A conveyor passes through a cell just under its roof frame. At each end wall a short horizontal bearer carries it. One end of the bearer is fixed to a corner post; the other hangs from the roof rail by the part wanted here.

Requirements, measured from the bearer's top:

- The roof rail's underside is 315 mm above.
- Both the bearer and the rail have a slot-8 T-slot on the hanger's centre line. The slots run parallel to each other, from front to rear.
- The pull is 190 N: this corner's share of 45 kg of conveyor, with a 5 kg part at its overhanging end.
- The bearer is 45 mm thick, and the hanger should not stand out beyond it.
- It must come off again with hand tools.
- Forty pieces a year, for dry indoor use.

The load is small. The four corner tubes of a 45 × 45 profile, 12 mm square with 7.6 mm voids, have 4·86 = 345 mm² between them, so 190 N stresses them to less than 1 MPa. Fit and fastening decide the section, not strength.

A 45 mm square profile is as thick as the bearer and has a 7.4 mm core in its middle. A self-forming M8 connector in each end grips the slot above and the slot below, so the piece is only sawn to 315 mm, with no holes to drill. The material is anodised 6063-T6.

I use the version with all four slots open (`P45` in the program). Each connector has two set screws, one toward the front and one toward the rear, and a hex key reaches them through the 8.4 mm slot mouths on those faces. The version with three closed faces is smoother, but its one open slot can look only one way: it would cover at least two of the four screws, and the hanger could be neither fully clamped nor taken off with hand tools.

CAD program (CadQuery, mm):

```python
"""Hanger. Its length lies along z, about its middle: the bearer's top is z = -157.5, and the roof rail's underside z = 157.5."""

import cadquery as cq

GRID = 45
HALF = GRID / 2
SLOT_W, LIP, SLOT_IN, SLOT_DEPTH, SLOT_BEVEL = 8.4, 4.5, 21, 13, 2.8
CORE_D, SKIN, EDGE_R, CORNER_VOID = 7.4, 2.2, 1, 7.6
Z_TOP = 2175  # underside of top rails
BEARER_Z = 1815
VOID_IN = SKIN + CORNER_VOID / 2

length = Z_TOP - BEARER_Z - GRID

# T-slot
half = [
    (HALF, SLOT_W / 2),
    (HALF - LIP, SLOT_W / 2),
    (HALF - LIP, SLOT_IN / 2),
    (HALF - SLOT_DEPTH + SLOT_BEVEL, SLOT_IN / 2),
    (HALF - SLOT_DEPTH, SLOT_IN / 2 - SLOT_BEVEL),
]
slot = (
    cq.Workplane("XY")
    .polyline(half + [(u, -v) for u, v in half[::-1]])
    .close()
    .extrude(length / 2, both=True)
)

corner_voids = (
    cq.Workplane("XY")
    .rarray(GRID - 2 * VOID_IN, GRID - 2 * VOID_IN, 2, 2)
    .rect(CORNER_VOID, CORNER_VOID)
    .extrude(length / 2, both=True)
)

bar = (
    cq.Workplane("XY")
    .box(GRID, GRID, length)
    .edges("|Z")
    .fillet(EDGE_R)
    .faces(">Z")
    .workplane()
    .hole(CORE_D)
    .cut(corner_voids)
)
for angle in (0, 90, 180, 270):
    bar = bar.cut(slot.rotate((0, 0, 0), (0, 0, 1), angle))

result = bar
```
